- Two of these hold the round seat of a slewing ring down on a welded clamp frame, which hangs below the ring with its load of stones.
- Datum: the ring's axis and the seat's underside.
- The frame's two beams are steel tubes with a 6 mm wall, 80 mm high. Their tops touch the seat, and their inner sides stand 90 mm from the axis. Along the beams, 195 mm is free to either side of the axis.
- The seat has four 13.5 mm holes for M12 over each bar, 70 mm from the axis, at -63, -21, +21 and +63 mm along the beam. The screws are M12 x 50 and come from above, through 29 mm of seat.
- Pull on one bar: up to 15 kN upward, braking included.
- 60 a year.

A tube wall of 6 mm gives an M12 screw only half a diameter of thread, so the threads need a thicker piece. In a bar 25 mm thick, the screws reach 21 mm deep, or 1.75 diameters.

It is 40 mm wide, which puts its outer side against the beam at 90 mm when the holes are in its middle, at 70 mm. Its top is level with the beam's, and the seat rests on both.

The pull acts 20 mm from the weld. Over the bar's 300 mm length that is 15 000 x 20 / (300 x 25² / 6) = 10 MPa, so length is no problem; it gives long welds with little stress and still leaves 45 mm free at each end.

I saw it from S235 flat bar and weld it in. Only then are the four M12 holes drilled and tapped, because welding would shift them away from the holes in the seat.

The part in FreeCAD (millimetres):

```python
"""Seat bar. The origin is the middle of its top, 70 mm from the ring's axis; x runs along the beam, and z points down from the seat's underside."""

import FreeCAD as App
import Part
from FreeCAD import Vector


def row(count, pitch, middle=0):
    return [middle + (k - (count - 1) / 2) * pitch for k in range(count)]


SEAT_BAR_L = 300
SEAT_BAR_W = 40
SEAT_BAR_T = 25
SEAT_SCREWS = row(4, 42)


def drill(shape, d, places):
    holes = [Part.makeCylinder(d / 2, SEAT_BAR_T + 2, Vector(x, y, -1)) for x, y in places]
    return shape.cut(holes)


bar = Part.makeBox(SEAT_BAR_L, SEAT_BAR_W, SEAT_BAR_T, Vector(-SEAT_BAR_L / 2, -SEAT_BAR_W / 2, 0))
bar = drill(bar, 12, [(y, 0) for y in SEAT_SCREWS])

result = bar
Part.show(result)
```
